At the back of a machine's base is an opening for changing an air receiver. It needs a cover that is seldom removed.

- Opening: 280 mm wide, 380 mm high, in a flat steel plate. All positions count from its centre.
- The plate has M6 threads 154 mm to either side and 204 mm above and below.
- Outside, a drain fitting reaches up to 219 mm below the centre, and filter bowls hang down to 245 mm above it. The plate is 410 mm wide with the frame's sides.
- Air must be able to pass in and out of the base here. Fingers must not.
- Workshop air with oil mist and dust; no load but handling.
- 60 covers a year.

A flat sheet is enough, since the cover carries nothing and lies on a flat plate. I make it 330 x 430 mm, which overlaps the opening by 25 mm all round. The screws then sit 14 mm outside the opening and 11 mm inside the cover's edge. Its lower edge stays 4 mm above the drain fitting.

The air passes through seven slots in the upper half, each 180 x 6 mm, about 7,500 mm2 together. At 6 mm high they are too narrow for a finger.

The material is 1.9 mm DC01, laser-cut in one pass with its slots and holes, so it needs no bending and no tool. Powder coating protects it from rust. The four holes are 6.6 mm, which gives the M6 screws a little room to find their threads. The outer corners are rounded to 6 mm for the hands that lift it off.

The model, in CadQuery:

```python
"""Service cover."""

import cadquery as cq

SIDES = (-1, 1)  # either side of the centre, across and up
STOUT = 1.9
SERVICE = (280, 380, 300)  # opening: wide, high, middle above the floor

SERVICE_SCREWS = [(u * (SERVICE[0] / 2 + 14), v * (SERVICE[1] / 2 + 14)) for u in SIDES for v in SIDES]

slots = (
    cq.Workplane("XY")
    .pushPoints([(0, 60 + 16 * k) for k in range(7)])
    .rect(180, 6)
    .extrude(STOUT)
    .edges("|Z")
    .fillet(2)
)

result = (
    cq.Workplane("XY")
    .box(SERVICE[0] + 50, SERVICE[1] + 50, STOUT, centered=(True, True, False))
    .edges("|Z")
    .fillet(6)
    .faces(">Z")
    .workplane(origin=(0, 0, STOUT))
    .pushPoints(SERVICE_SCREWS)
    .hole(6.6)
    .cut(slots)
)
```
